Three screw terminals of a motor controller's isolator stay live at 400 V when it is off, and this guard must keep fingers and tools away from them while fuses are changed, yet come off for wiring. The terminals lie in three bays of the isolator's block, 12 mm apart along its shaft and each 10.2 mm high; seen from the block's flat front, every bay is open from 9.6 to 20 mm beside the shaft's axis, and the post that bounds it at 20 mm is 6 mm deep, with its rear corner rounded by 1 mm and free room behind, while the block's side is at 27 mm and the wires, 4 mm thick, leave there through openings from 6 to 13.1 mm below the front. The terminal screws' heads, 5.6 mm across, are centred 15.5 mm beside that axis and end 8.3 mm below the front, a capacitor ends 4.4 mm before the front, and 10,000 guards are needed a year.

A single plate, 21 x 37.8 mm, covers the front of all three bays. At 1.5 mm thick it leaves 2.9 mm to the capacitor.

A plate alone does not keep tools out from the side: each wire's opening, 7.1 x 10.2 mm, stops a finger, but a thin screwdriver beside the wire reaches the live screw 9 mm inside. So a skirt 1.5 mm thick goes down the block's side, 0.2 mm clear of it, to 13 mm below the front, with a notch 5 mm wide for each wire. The wires' lugs lie 12 mm down, so a wire reaches up to 8 mm, and its notch begins at 7.5 mm. That leaves 5 x 5.6 mm down to the opening's floor, and a 2.5 mm rod, the IP3X gauge for tools, does not pass beside the wire: in opposite corners their centres are √(1.75² + 2.35²) = 2.9 mm apart, and they need 2 + 1.25 = 3.25 mm.

It has to come off without loose screws falling into the box, so it snaps on. In every bay a hook 7 mm wide goes down beside the post, and its barb catches 6.1 mm below the plate, just behind the post's 6 mm. A rib 3 mm deep at the bay's other side stops the plate from shifting, which would free the hooks. The barbs reach only 0.5 mm behind the posts and so bear on their rounded corners: a blade under the plate's end, beside the skirt where the block's long edge is rounded, lifts it off.

To pass the post, a hook bends by 0.5 mm. With 1.2 mm at its root that strains it by 1.5 x 1.2 x 0.5 / 6.1² = 2.4%, which polycarbonate stands for the few times the guard is removed. The hook's tip ends 7.3 mm down, above the screws' heads.

It is injection moulded in flame-retardant polycarbonate. The skirt bars a slide's way to the barbs, so tapered cores form them through slots of 2 x 8 mm in the plate. The slots lie over the posts, which close them to tools.

The model, in FreeCAD:

```python
"""Terminal cover. It shuts the fronts of the three bays that stay live at off, and their sides round the wires: in each, a rib locates it and a hook snaps behind the post."""

import math
import FreeCAD as App
import Part
from FreeCAD import Vector

PLAY = 0.2
STAGE = (54, 40)
STAGE_PITCH = 12
STAGE_FLOOR = 1.8
STRIP = 7
YOKE_X = (9.8, 19)
YOKE_HALF = 8
TIP_X = 15.5
GUARD_T, GUARD_HOOK, GUARD_BARB, GUARD_RIB = 1.5, 1, (0.6, 1.2), (1.2, 3)  # the terminal cover
GUARD_SKIRT, GUARD_NOTCH, GUARD_SLOT = 13, (5, 7.5), (2, 8)  # its skirt's depth, each wire's notch (width, and depth where it begins), and the slots over the barbs
BAY_POST = (TIP_X + 4.5, -YOKE_HALF - 6)  # the inner corner of the post between a terminal bay's two openings
CHAMBER = STAGE_PITCH - STAGE_FLOOR


def rounded(points, grow=0.0):
    """A wire through corners (x, y, radius), listed anticlockwise, and grown all round."""
    bends = []
    for before, (x, y, radius), after in zip(points[-1:] + points[:-1], points, points[1:] + points[:1]):
        come = Vector(x - before[0], y - before[1], 0).normalize()
        go = Vector(after[0] - x, after[1] - y, 0).normalize()
        corner = Vector(x, y, 0) + Vector(come.y + go.y, -come.x - go.x, 0) * (grow / (1 + come.dot(go)))
        turn = math.atan2(come.cross(go).z, come.dot(go))
        radius = radius and radius + (grow if turn > 0 else -grow)
        reach, inset = radius * math.tan(abs(turn) / 2), radius / math.cos(turn / 2) - radius
        bends.append((corner - come * reach, corner + (go - come).normalize() * inset, corner + go * reach))
    edges = []
    for bend, following in zip(bends, bends[1:] + bends[:1]):
        if bend[0] != bend[2]:
            edges.append(Part.Arc(*bend).toShape())
        edges.append(Part.LineSegment(bend[2], following[0]).toShape())
    return Part.Wire(edges)


def drafted(points, start, end, draft):
    """The outline raised from one level to another, narrowing by the draft on its way."""
    narrowing = abs(end - start) * math.tan(math.radians(draft))
    near = rounded(points).translated(Vector(0, 0, start))
    far = rounded(points, -narrowing).translated(Vector(0, 0, end))
    return Part.makeLoft([near, far], True, True)


def oblong(xs, ys, radius=0.0):
    """The corners of a rectangle between two x and two y."""
    (x0, x1), (y0, y1) = sorted(xs), sorted(ys)
    return [(x0, y0, radius), (x1, y0, radius), (x1, y1, radius), (x0, y1, radius)]


def about(middle, size):
    return middle - size / 2, middle + size / 2


GUARD_CATCH = -STAGE[1] / 2 - BAY_POST[1] - PLAY / 2  # the level of the barbs, from the block's front

(reach, nose), back, span = GUARD_BARB, BAY_POST[0] - PLAY / 2, CHAMBER - 4 * PLAY
root = back - 0.05  # the hook's back leans, for the mould's core in the slot
hook = [(root - GUARD_HOOK - 0.2, 0, 0), (back - GUARD_HOOK, GUARD_CATCH - nose, 0.3), (back - 0.1, GUARD_CATCH - nose, 0.3), (back + reach, GUARD_CATCH, 0), (back, GUARD_CATCH, 0), (root, 0, 0)]

side = STAGE[0] / 2 + PLAY  # the skirt's inner face, beside the block
cover = drafted(oblong((YOKE_X[0] - 2, side + GUARD_T + 0.1), about(0, 3 * STAGE_PITCH + STAGE_FLOOR), 1.5), 0, GUARD_T, 2)
slot = drafted(oblong((root, root + GUARD_SLOT[0]), about(0, GUARD_SLOT[1])), 0, 2 * GUARD_T, -2)
skirt = drafted(oblong((side, side + GUARD_T), about(0, 3 * STAGE_PITCH), 0.5), 0, -GUARD_SKIRT, 0.5)
notch = drafted(oblong((side - 1, side + GUARD_T + 1), about(0, GUARD_NOTCH[0])), -GUARD_SKIRT - 1, -GUARD_NOTCH[1], 0.5)  # open below, to go over the wire
rib = drafted(oblong((YOKE_X[0], YOKE_X[0] + GUARD_RIB[0]), about(0, span), 0.4), 0, -GUARD_RIB[1], 1)
profile = Part.Face(rounded(hook))
profile.Placement = App.Placement(Vector(0, -STRIP / 2, 0), App.Rotation(Vector(1, 0, 0), 90))
catch = profile.extrude(Vector(0, STRIP, 0))

fittings = []
for y in (-STAGE_PITCH, 0, STAGE_PITCH):
    fittings += [rib.translated(Vector(0, y, 0)), catch.translated(Vector(0, y, 0))]
    cover = cover.cut(slot.translated(Vector(0, y, 0)))
    skirt = skirt.cut(notch.translated(Vector(0, y, 0)))

result = cover.multiFuse([*fittings, skirt]).removeSplitter()
Part.show(result)
```
